Range tank for a petrol-electric drone, carried in the open under its nose and vented to the air.

- Capacity: at least 1.2 litres of petrol.
- It stands on a flat tray, 124 mm wide, and is held down by two 10 mm straps that pass across it 24 mm to each side of its middle. The straps must not creep along the tank. Four screw heads stand 2.2 mm above the tray, each 54 mm from its middle both across and along.
- An expanding 30 mm bung closes it from above and carries the hoses. Its fittings stand 26 mm above the neck's rim.
- Space: 143 mm wide between two rails, 160 mm long, and 150 mm high above the tray with the bung's fittings.
- Vibration from a two-stroke engine, rain and sun.
- 80 a year.

A vented tank in the open air sees no suction, and a little vapour through the wall does no harm there. That allows HDPE, which petrol does not attack. It is moulded in black for the sun. Rotomoulding gives a seamless body with a 2 mm wall, and only the neck is cut open afterwards.

The body is 124 x 144 x 94 mm with 24 mm corners, which help the powder to coat evenly and clear the screw heads on the tray. It holds about 1.4 litres.

Three ribs with rounded edges, 12 mm wide at the wall and 3 mm proud, run up each long side at the middle and 40 mm to either side. The straps lie in the grooves between them and cannot creep past them. Raised panels, 66 x 36 mm at the wall, stiffen the flat ends.

The neck is 34 mm outside and 30 inside, for the bung. Its rim is 108 mm up, so the fittings end at 134 mm.

CAD program (CadQuery, mm):

```python
"""Auxiliary tank."""

import cadquery as cq

TANK_WALL = 2
NECK_D = 34
NECK_BLEND = 2
AUX, AUX_R, AUX_NECK_H = (124, 144, 94), 24, 14
AUX_RIB_Y = (-40, 0, 40)
AUX_RIB_W = 14
AUX_RIB_H = 3
AUX_PANEL, AUX_PANEL_H = (72, 42), 3


def disc(d, start, end):
    """A round bar between two heights over a plane."""
    return cq.Workplane("XY").workplane(offset=start).circle(d / 2).extrude(end - start)


def rounded_box(size, radius, inset):
    return cq.Workplane("XY").box(*(s - 2 * inset for s in size)).edges().fillet(radius - inset)


def aux_tank_form(inset=0):
    width, length, height = AUX
    form = rounded_box(AUX, AUX_R, inset).translate((0, 0, height / 2))
    for centres, size in (
        ([(0, y, height / 2) for y in AUX_RIB_Y], (width + 2 * AUX_RIB_H, AUX_RIB_W, height - 2 * AUX_R + 12)),
        ([(0, 0, height / 2)], (AUX_PANEL[0], length + 2 * AUX_PANEL_H, AUX_PANEL[1])),
    ):
        boss = rounded_box(size, min(min(size) / 2 - 0.5, 10), inset)
        for centre in centres:
            form = form.union(boss.translate(centre))
    form = form.union(disc(NECK_D - 2 * inset, height - 2 * TANK_WALL, height + AUX_NECK_H))
    neck_root = form.edges("%CIRCLE").filter(
        lambda e: abs(e.radius() - NECK_D / 2 + inset) < 0.01 and abs(e.Center().z - height + inset) < 0.01
    )
    return neck_root.fillet(NECK_BLEND + inset)


result = aux_tank_form().cut(aux_tank_form(TANK_WALL))
```
